Four small electronic units of a drone sit on a tray above its power board. They are held by foam tape and weigh 192 g together.

Sizes are in mm from the middle of the board; y points rearward.

- Units, width by depth: flight controller 54 x 40, power module 28 x 40, satellite receiver 28 x 42, radio receiver 20 x 36. The radio's aerials are inside its case.
- Four M3 posts carry the tray, at x ±58, y ±32.
- Three thin leads come up from below at y 31, at x -16, 0 and 18. The largest plug is 9 x 4.3.
- Two 10 mm posts of the cover stand at x ±95, y -39.
- The board below carries up to 240 A at 44.4 V.
- 1,000 a year.

A flat plate does this job. It must not conduct, as it lies over a high-current board, and it must not screen the radio's built-in aerials. That rules out metal and carbon sheet, so I take 2 mm phenolic laminate, routed to shape.

Side by side the units need 130 mm. At 170 x 84 mm the tray holds them in one row, with room between the flight controller and the power module for a lead. Its corners are rounded to 10 mm, which keeps them 6 mm clear of the cover's posts.

The leads pass through one slot, 50 x 12 mm, centred at y 31. It takes all three with their plugs on, and leaves a 5 mm strip to the rear edge. Four 3.4 mm holes fit the posts; they lie beyond the units' ends, so the tray can be unscrewed with everything still taped on.

The model, in CadQuery:

```python
"""Avionics tray."""

import cadquery as cq

CLEAR = {3: 3.4, 4: 4.5, 5: 5.5, 6: 6.6}  # clearance holes, ISO 273
BOARD_HOLES = [(x, y) for x in (58, -58) for y in (-32, 32)]
TRAY_T = 2
TRAY_SIZE = (170, 84)
TRAY_R = 10
TRAY_SLOTS, TRAY_SLOT = [(0, 31)], (50, 12)

result = (
    cq.Workplane("XY")
    .box(*TRAY_SIZE, TRAY_T, centered=(True, True, False))
    .edges("|Z")
    .fillet(TRAY_R)
    .faces(">Z")
    .workplane(origin=(0, 0, 0))
    .pushPoints(TRAY_SLOTS)
    .slot2D(*TRAY_SLOT)
    .cutThruAll()
    .pushPoints(BOARD_HOLES)
    .hole(CLEAR[3])
)
```
